A rotating tube in a robot's forearm runs in a ball bearing near the open end of a 47 mm bore. Two retaining rings sit on the same side of that bearing, and their lugs would collide if they lay in one plane. This part holds the bearing's outer ring from a distance.

Measured from the bearing's face, outward:

- Bearing: 30 × 47 × 9 mm; its outer ring's face runs from 41.9 to 47 mm in diameter.
- Turning ring on the tube: 0 to 1.5 mm, with lugs out to 38.6 mm diameter.
- Standing ring in the bore: its near face is at 6 mm.
- End load up to 500 N. Grease all round.
- It must drop in by hand and come out again for service.
- 1,200 a year.

A plain ring does this job: it passes the end load from the bearing's outer ring to the standing retaining ring, and the turning one spins inside it.

The bore is 42 mm. That clears the turning lugs by 1.7 mm all round, yet the ring still bears on a little over half of the face of the bearing's outer ring: its 0.5 mm chamfers leave a flat from 43 to 45.8 mm in diameter. The outside is 46.8 mm, 0.2 mm under the bore, so it slides in by hand. At 5.8 mm long it leaves 0.2 mm of play, and the retaining ring can snap into its groove. The two retaining rings end up 4.5 mm apart.

The wall is 2.4 mm. With 500 N on the flat's 195 mm² the pressure is 2.6 MPa, so aluminium is strong enough. I turn it from tube, since the middle of a solid bar would be lost as chips. Grease protects it, so it needs no coating.

CAD program (CadQuery, mm):

```python
"""Nose spacer. The bearing's face is at z = 153, and outward is toward lower z: the standing ring's near face is at z = 147."""

import cadquery as cq

LEAD_IN = 0.5

BEARINGS = {"6906": (30, 47, 9)}
NOSE_BEARING_X = 153
NOSE_CLIP_X = NOSE_BEARING_X - 6  # a spacer keeps its lugs out of the plane of the tube's circlip


def spacer(size, bore, z0, z1):
    """A ring that lies against a bearing's outer ring."""
    return (
        cq.Workplane("XY", origin=(0, 0, z0))
        .circle((BEARINGS[size][1] - 0.2) / 2)
        .circle(bore / 2)
        .extrude(z1 - z0)
        .edges("%CIRCLE")
        .chamfer(LEAD_IN)
    )


result = spacer("6906", 42, NOSE_CLIP_X + 0.2, NOSE_BEARING_X)
```
